The outer end of a table leaf is gently bowed and needs an edge covering. The leaf is teak-veneered plywood, 18 mm thick and 840 mm wide over its finished sides. The finished end bows out 20 mm at the middle, a radius of 4,420 mm, and turns into the straight sides with 12 mm corner radii so that nobody catches a hip on them.

Thin straight strips, 2 mm thick, cover the sides and butt against your piece. The plywood will be cut to whatever inner curve you choose, as long as you use no more than 20 mm of the leaf's depth. People grip this edge to lift the leaf, so no plies may show and no edge may be sharp. We need 4,000 a year.

The corners decide this piece. A 2 mm strip carried round a 12 mm corner would bend to a 10 mm inner radius, only five thicknesses. Steamed teak takes about 35, so it would break.

I make the strip 12 mm wide instead and bend it only to the long bow. Its inner face has a 4,408 mm radius, 367 thicknesses, with 0.14% strain. The round corners are then routed from the solid, and 12 mm is just wide enough to hold them and leave about 1 mm of straight side for the side strips to meet.

The piece is solid teak, 18 mm high to match the board. Its upper and lower outer edges have a 1 mm radius for the hand. The inner face stays square and bare for glue.

CAD program (FreeCAD, mm):

```python
"""Leaf lipping. A solid strip along the bowed end of a leaf; its ends form the round corners."""

import FreeCAD as App
import Part
from FreeCAD import Vector

LENGTH = 840
BOARD = 18
LEAF_W, BOW, LEAF_R = 565, 20, 12
EDGE_R = 1
BOW_LIPPING = LEAF_R  # across a leaf's end, wide enough for the round corners to be cut from it
BOW_R = ((LENGTH / 2) ** 2 + BOW ** 2) / (2 * BOW)
BOW_Y, CORE_R = BOW_R - LEAF_W, BOW_R - BOW_LIPPING  # the bow's centre, and its radius at the glue line


def leaf():
    """The finished leaf."""
    bow_left = Vector(-LENGTH / 2, BOW - LEAF_W, 0)
    back_left = Vector(-LENGTH / 2, 0, 0)
    back_right = Vector(LENGTH / 2, 0, 0)
    bow_right = Vector(LENGTH / 2, BOW - LEAF_W, 0)
    outline = Part.Wire([
        Part.LineSegment(bow_left, back_left).toShape(),
        Part.LineSegment(back_left, back_right).toShape(),
        Part.LineSegment(back_right, bow_right).toShape(),
        Part.Arc(bow_right, Vector(0, -LEAF_W, 0), bow_left).toShape(),
    ])
    board = Part.Face(outline).extrude(Vector(0, 0, BOARD))
    corners = [e for e in board.Edges
               if e.BoundBox.ZLength > BOARD / 2 and e.BoundBox.YMax < -LEAF_W / 2]
    board = board.makeFillet(LEAF_R, corners)
    rims = [e for e in board.Edges if e.BoundBox.ZLength < BOARD / 2]
    return board.makeFillet(EDGE_R, rims)


core = Part.makeCylinder(CORE_R, BOARD, Vector(0, BOW_Y, 0))
lipping = leaf().cut(core)

result = lipping
Part.show(result)
```
